- Right outer wall of the body over a battery and power electronics; outer face 585 from the centre line.
- Datum: front axle and ground; (to the rear, up).
- Stands on a sill 640 high, which ends at 1,150 and climbs to a fender 780 high from 1,400. M8 nuts lie 547 from the centre line, at 480, 1,020, 1,470 and 1,830.
- Cab wall ends at 382. The tail panel leans from (1915, 786) to (1863, 1130).
- The deck, at 1,090, rests on a ledge welded inside; someone may stand on it.
- A 12 mm tie rod rises at 660, 535 from the centre line.
- Main fuse and contactor, at 1,310 and 1,450, must be reached by hand from outside.
- Scanner at (1570, 920), M5 at ±35. Button station at (1790, 950), M5 at ±60. Each has one lead.
- 100 a year, outdoors.

The nuts lie 38 inside the outer face, so the wall needs feet. Two are folded inward from the same 3 mm DC01 sheet, one on the sill and one on the fender, each with two 9 mm holes. The slope between has none, which avoids a fold that changes direction. The lower edge stays 10 above sill and fender, clear of the feet's bends. A notch in the front foot lets the tie rod pass.

An opening of 280 x 190 at (1325, 935) spans the fuse and more than half of the contactor. Its lower edge, at 840, lies just above the fuse, and four 9 mm holes round it take rivet nuts for a cover.

The top edge falls from 1,170 to 1,130, which leaves a rim of at least 40 above the deck. Five slots of 110 x 18 pierce that rim. Scanner and button station get 5.5 mm screw holes and an 18 mm hole for the lead.

Beside the battery the wall has no hole below its rim. No lead passes there, and even a 20 mm hole left open would let rain in.

CAD program (FreeCAD, mm):

```python
"""Right body side."""

from math import sin, tan
import FreeCAD as App
import Part
from FreeCAD import Vector

CLEAR = {3: 3.4, 4: 4.5, 5: 5.5, 6: 6.6, 8: 9, 10: 11, 12: 13.5, 14: 15.5, 16: 17.5}  # clearance holes; a hole at the nominal size is tapped
RIVET_HOLE = {5: 7, 6: 9}
SILL = 640
FENDER = 780
SILL_END = 1150
FENDER_START = 1400
HOLD_Y = 660
HOLD_X = 535
LIDAR_SCREWS = [(-35, 0), (35, 0)]
BODY_HALF, BODY_T, BODY_FRONT, BODY_HIGH, BODY_LOW, BODY_TAIL = 585, 3, 386, 1170, 1130, (1863, 1915)
BODY_SCREWS = [(480, SILL), (1020, SILL), (1470, FENDER), (1830, FENDER)]
BODY_SCREW_X = 547
HATCH_AT = (1325, 935)
HATCH = (280, 190)
HATCH_SCREWS = [(y, z) for y in (-152, 152) for z in (-107, 107)]
RIM_SLOTS, RIM_Z = [985 + 190 * k for k in range(5)], 1107
PANEL_AT, PANEL_SCREWS, SIDE_SCANNER_AT = (1790, 950), [(-60, 0), (60, 0)], (1570, 920)
WAY = {"x": Vector(1, 0, 0), "y": Vector(0, 1, 0), "z": Vector(0, 0, 1)}


def spot(axis, u, v, w):
    """The point at u, v in the plane across the axis, w along it."""
    return {"x": Vector(w, u, v), "y": Vector(u, w, v), "z": Vector(u, v, w)}[axis]


def outline(axis, points, at):
    """A face through corners (u, v), or (u, v, radius) where one is rounded."""
    spots = [spot(axis, p[0], p[1], at) for p in points]
    corners, edges = [], []
    for k, p in enumerate(points):
        here = spots[k]
        back = (spots[k - 1] - here).normalize()
        on = (spots[(k + 1) % len(spots)] - here).normalize()
        r, half = p[2] if len(p) > 2 else 0, back.getAngle(on) / 2
        middle = here + (back + on).normalize() * (r / sin(half) - r)
        corners.append((here + back * (r / tan(half)), middle, here + on * (r / tan(half)), r))
    for (start, middle, end, r), following in zip(corners, corners[1:] + corners[:1]):
        if r:
            edges.append(Part.Arc(start, middle, end).toShape())
        if (following[0] - end).Length > 1e-5:
            edges.append(Part.LineSegment(end, following[0]).toShape())
    return Part.Face(Part.Wire(edges))


def oblong(u0, u1, v0, v1, r=0):
    return [(u0, v0, r), (u1, v0, r), (u1, v1, r), (u0, v1, r)]


def about(u, v, wide, high, r=0):
    return oblong(u - wide / 2, u + wide / 2, v - high / 2, v + high / 2, r)


def prism(axis, points, start, end):
    """Extrudes an outline along an axis; its u, v are y, z for "x", x, z for "y" and x, y for "z"."""
    return outline(axis, points, start).extrude(WAY[axis] * (end - start))


def rounds(axis, d, points, start, end):
    """A cylinder along the axis at each point."""
    return [Part.makeCylinder(d / 2, end - start, spot(axis, u, v, start), WAY[axis]) for u, v in points]


def shifted(points, u, v):
    return [(u + p[0], v + p[1]) for p in points]


BODY_IN = BODY_HALF - BODY_T


def make_left_body_side():
    low = BODY_T + 3  # height of the feet's bends; the panel ends 4 above them
    panel = prism("x", [(BODY_FRONT, SILL + low + 4), (SILL_END - 4, SILL + low + 4), (FENDER_START - 4, FENDER + low + 4), (BODY_TAIL[1] - 0.6, FENDER + low + 4), (BODY_TAIL[0], BODY_LOW),
                        (935, BODY_LOW, 60), (800, BODY_HIGH, 60), (BODY_FRONT, BODY_HIGH, 10)], BODY_IN, BODY_HALF)
    feet = []
    for (start, z), (end, _) in (BODY_SCREWS[:2], BODY_SCREWS[2:]):
        section = [(BODY_HALF, z + 30), (BODY_HALF, z, 3 + BODY_T), (BODY_SCREW_X - 17, z),
                   (BODY_SCREW_X - 17, z + BODY_T), (BODY_IN, z + BODY_T, 3), (BODY_IN, z + 30)]
        feet.append(prism("y", section, start - 50, end + 50))
    part = panel.multiFuse(feet).removeSplitter()

    cuts = rounds("z", CLEAR[8], [(BODY_SCREW_X, y) for y, z in BODY_SCREWS], SILL, FENDER + BODY_T)
    cuts.append(prism("z", oblong(HOLD_X - 12, HOLD_X + 10, HOLD_Y - 12, HOLD_Y + 12, 4), SILL, SILL + BODY_T))  # for the battery's tie rod
    for y in RIM_SLOTS:
        cuts.append(prism("x", about(y, RIM_Z, 110, 18, 9), BODY_IN, BODY_HALF))
    for at, screws in ((PANEL_AT, PANEL_SCREWS), (SIDE_SCANNER_AT, LIDAR_SCREWS)):
        cuts += rounds("x", CLEAR[5], shifted(screws, *at), BODY_IN, BODY_HALF)
        cuts += rounds("x", 18, [at], BODY_IN, BODY_HALF)
    return part.cut(cuts)


def make_right_body_side():
    part = make_left_body_side().mirror(Vector(0, 0, 0), Vector(1, 0, 0))
    cuts = [prism("x", about(*HATCH_AT, *HATCH, 20), -BODY_HALF, -BODY_IN)]  # to the fuses and the main contactor
    cuts += rounds("x", RIVET_HOLE[6], shifted(HATCH_SCREWS, *HATCH_AT), -BODY_HALF, -BODY_IN)
    return part.cut(cuts).removeSplitter()


result = make_right_body_side()
Part.show(result)
```
